- Closes the gap round an 8 mm cable where it leaves a moulded cap. IP43, indoors, with some oil.
- Datum: the cap's outer face z = 0, z outward along the cable, y = 0 on the gasket below. The cable's centre is at y = 4.8.
- The cap's pocket is an arch open at the bottom, 9.8 mm wide and 9.7 mm high, 3.3 mm deep behind the face.
- At the pocket's inner end, a slot on each side goes 1 mm deeper. It is 1.5 mm wide along the cable and 4.8 mm high.
- Cable pull is taken elsewhere, but the grommet must not creep out.
- It is threaded onto the cable before the wires are joined, then pressed home as the cap is screwed down.
- 20,000 a year.

Between cable and pocket there is only (9.8 − 8) / 2 = 0.9 mm of rubber, so the seal depends on how much larger the free part is. I make it 0.15 mm bigger than the pocket at the sides and top, and its bore 0.3 mm smaller than the cable, at 7.7 mm. The side wall is then 1.2 mm free and is squeezed by a quarter. More would make the cap hard to close by hand.

The outside is the pocket's own arch, flat at the bottom to sit on the gasket. Two ears, 1.5 mm thick, reach 1 mm into the side slots and keep the grommet from working outward.

It fills the pocket's 3.3 mm and stands 1.5 mm proud of the cap, so the cable bends against rubber and not against the plastic edge. Nitrile suits the oil. The bore runs straight through, and the piece is compression moulded in a simple two-part tool.

CAD program (FreeCAD, mm):

```python
"""Feedback grommet."""

import FreeCAD as App
import Part
from FreeCAD import Vector

CABLE_H = 4.8
FEEDBACK_D = 8
FEEDBACK_NOSE = 1.5
GROMMET_W, GROMMET_IN, GROMMET_EAR, GROMMET_EAR_T, GROMMET_SQUEEZE = 9.8, 3.3, 1, 1.5, 0.15


def arch(width, height):
    """An upright D on y = 0, with draft on its legs."""
    r = width / 2
    left, right = Vector(-r, height - r, 0), Vector(r, height - r, 0)
    legs = Part.makePolygon([left, Vector(-r - 0.1, 0, 0), Vector(r + 0.1, 0, 0), right])
    top = Part.Arc(right, Vector(0, height, 0), left).toShape()
    return Part.Face(Part.Wire(legs.Edges + [top]))


def grommet_block(nose, over=0):
    """z along the cable, from the cap's outer face; y up. Two ears keep it in the cap."""
    profile = arch(GROMMET_W + 2 * over, CABLE_H + GROMMET_W / 2 + over)
    profile.translate(Vector(0, 0, -GROMMET_IN))
    body = profile.extrude(Vector(0, 0, GROMMET_IN + nose))
    width = GROMMET_W + 2 * GROMMET_EAR
    ears = Part.makeBox(width, CABLE_H, GROMMET_EAR_T, Vector(-width / 2, 0, -GROMMET_IN))
    return body.fuse(ears).removeSplitter()


cable_d = FEEDBACK_D
nose = FEEDBACK_NOSE

bore = Part.makeCylinder(cable_d / 2 - GROMMET_SQUEEZE, GROMMET_IN + nose, Vector(0, CABLE_H, -GROMMET_IN))

result = grommet_block(nose, GROMMET_SQUEEZE).cut(bore)
Part.show(result)
```
